At the end of a pick-and-place robot this shaft turns the tool, with up to 0.2 N m, and passes vacuum to it; 200 are needed a year. Heights count up from the lower face of the lower bearing: two 8 mm bore bearings, 5 mm wide, at 0 and 8; above them a fixed housing with a 10.4 mm bore to 17.8, a cone that opens to 12 mm at 19.2 and leads the lower O-ring in, and a 12.4 mm bore on to 27, with an air port at 20.5; O-rings 8 x 1.5 and 10 x 1.5 seal below and above the port; a universal joint's hub with an 8 mm bore starts at 29 and has a 3 mm cross pin at 32.5. Tools have an M5 male thread and meet the shaft at -7.2, a nut clamps the bearings from below, and a 0.3 kg payload sways with 7.5 N at -40.

The shaft goes in from above, so its diameters grow upward: 8 mm through the bearings, then journals of 10.1 and 12.1 mm. The first step, at 13, rests on the upper bearing's inner ring, and an M8 x 1 thread below takes the clamping nut.

Both seal grooves leave 1.2 mm for a 1.5 mm cord, a squeeze of 20 per cent. The lower ring is 11 mm across, so it passes the port inside the 12.4 mm bore without being cut. A 4.2 mm bore from below meets a 1.5 mm cross hole at the port, and its first 6 mm are tapped M5 for the tool.

The weakest section is the thread relief, 6.6 mm outside, where it meets the end of the M5 thread: 7.5 N x 39 mm gives about 15 MPa. I turn it from 303 stainless, which cuts cleanly and doesn't rust in damp air. Seat, journals and grooves come from one set-up, so they run true. A 7.98 mm end with a cross hole carries the joint.

CAD program (FreeCAD, mm):

```python
"""Spindle. z = 0 lies 10 above the lower face of the lower bearing, level with the ball joints of the platform that carries it. Slips through its bearings, which its nut clamps. Hollow: vacuum enters by the gallery between two soft, greased seals, squeezed 20%."""

import FreeCAD as App
import Part
from FreeCAD import Vector

BALL_RISE, JOINT_RISE = 50, 92  # platform balls and universal joint above the tip
BOSS_BOTTOM = -10
PORT_RISE = 10.5
SEAL_RISES = (5.8, 14.2)
SEAL_BORES, SEAL_CORD, SEAL_SQUEEZE, SEAL_GROOVE, JOURNAL_GAP = (8, 10), 1.5, 0.3, 2, 0.15  # the gallery's lower and upper O-ring
BEARING_GAP = 3
YOKE_IN = 16
YOKE_OUT = 23
BEARING = {688: (8, 10.6, 11, 16, 5), 6801: (12, 14.9, 15.3, 21, 5)}  # inner ring, outer ring, width
X, Y, Z = Vector(1, 0, 0), Vector(0, 1, 0), Vector(0, 0, 1)


def drill(shape, point, way, d, depth):
    """Drills from the point, along the way."""
    return shape.cut(Part.makeCylinder(d / 2, depth, point, way))


def turned(profile):
    """Revolves (radius, height) points."""
    points = [Vector(r, 0, z) for r, z in profile]
    section = Part.Face(Part.makePolygon(points + points[:1]))
    return section.revolve(Vector(0, 0, 0), Z, 360)


AIR_WAY = 1.5
GALLERY_DS = [bore + 2 * (SEAL_CORD - SEAL_SQUEEZE) for bore in SEAL_BORES]
SEAT_TOP = BOSS_BOTTOM + 2 * BEARING[688][4] + BEARING_GAP


def groove(radius, root, middle, width):
    return [(radius, middle - width / 2), (root, middle - width / 2), (root, middle + width / 2), (radius, middle + width / 2)]


SPINDLE_END = BOSS_BOTTOM - 7.2
LOW_JOURNAL, HIGH_JOURNAL = (d / 2 - JOURNAL_GAP for d in GALLERY_DS)
YOKE_SEAT, YOKE_PIN = JOINT_RISE - BALL_RISE - YOKE_OUT, (YOKE_IN + YOKE_OUT) / 2
SPINDLE_BORE, SPINDLE_TAP = 4.2, 6
SPINDLE = [(0, PORT_RISE + 1.5), (SPINDLE_BORE / 2, PORT_RISE + 1.5), (SPINDLE_BORE / 2, SPINDLE_END), (3.4, SPINDLE_END), (4, SPINDLE_END + 0.6), *groove(4, 3.3, BOSS_BOTTOM - 0.5, 1.5), (4, SEAT_TOP),
           (LOW_JOURNAL, SEAT_TOP), *groove(LOW_JOURNAL, SEAL_BORES[0] / 2, SEAL_RISES[0], SEAL_GROOVE), (LOW_JOURNAL, PORT_RISE + 1.2), (HIGH_JOURNAL, PORT_RISE + 1.5),
           *groove(HIGH_JOURNAL, SEAL_BORES[1] / 2, SEAL_RISES[1], SEAL_GROOVE), (HIGH_JOURNAL, YOKE_SEAT), (3.99, YOKE_SEAT), (3.99, YOKE_SEAT + 6.4), (3.6, YOKE_SEAT + 6.8), (0, YOKE_SEAT + 6.8)]

spindle = turned(SPINDLE)
spindle = drill(spindle, Vector(0, 0, SPINDLE_END), Z, 5, SPINDLE_TAP)
spindle = drill(spindle, Vector(HIGH_JOURNAL, 0, PORT_RISE), -X, AIR_WAY, HIGH_JOURNAL)
spindle = drill(spindle, Vector(0, 5, JOINT_RISE - BALL_RISE - YOKE_PIN), -Y, 3, 10)

result = spindle
Part.show(result)
```
